A plastic lever tilts on a metal fork, and also turns the fork about an axis square to the hinge. The pin joins the two. Datum: the fork's middle.

- Fork: two die-cast zinc ears, each 2.9 mm wide at the pin, 15.8 mm over their outsides, with 4.0 mm holes.
- Lever: cheeks from 8.2 to 13.5 mm either side of the middle, with 4.2 mm holes.
- The lever folds into a pocket 28 mm wide, so nothing may stand out of its sides.
- The lever tilts 30° on the pin.
- A moment of 6.2 Nm, square to the pin, passes through it from cheeks to fork.
- The pin must not wander sideways, and goes in from one side.
- Outdoor damp; 50,000 a year.

Each cheek loads the pin with 6,200 / 20.2 = 307 N, about 2.2 mm outside the fork. On a 3.95 mm pin that is 112 MPa in bending, which stainless steel 304 carries without hardening, and it needs no plating.

The pin slips through the fork's 4.0 mm holes. To stay put, it is knurled to 4.08 mm over 3.1 mm, which spans one ear. The knurl still passes the lever's 4.2 mm hole, so the pin is pressed home from that side and only the last stretch is tight. The lever then turns on the plain ends.

At 24 mm long it ends 1.5 mm inside the lever's sides and bears on about 3.5 mm of each cheek. Both ends are chamfered by 0.3 mm to find the holes. It is cut and chamfered in a header, then knurled.

The part in CadQuery (millimetres):

```python
"""Hinge pin."""

import cadquery as cq

HINGE_D, HINGE_L = 4, 24
HINGE_PIN_D, KNURL_D = HINGE_D - 0.05, HINGE_D + 0.08  # the pin slips through the fork; its knurl, drawn plain, grips the near ear
PIN_CHAMFER = 0.3
FORK_W = 16
FORK_GAP = 9.8

pin = (
    cq.Workplane("XY")
    .circle(HINGE_PIN_D / 2)
    .extrude(HINGE_L / 2, both=True)
    .faces("<Z or >Z")
    .edges()
    .chamfer(PIN_CHAMFER)
)
knurl = (
    cq.Workplane("XY", origin=(0, 0, -FORK_W / 2))
    .circle(KNURL_D / 2)
    .extrude((FORK_W - FORK_GAP) / 2)
)

result = pin.union(knurl)
```
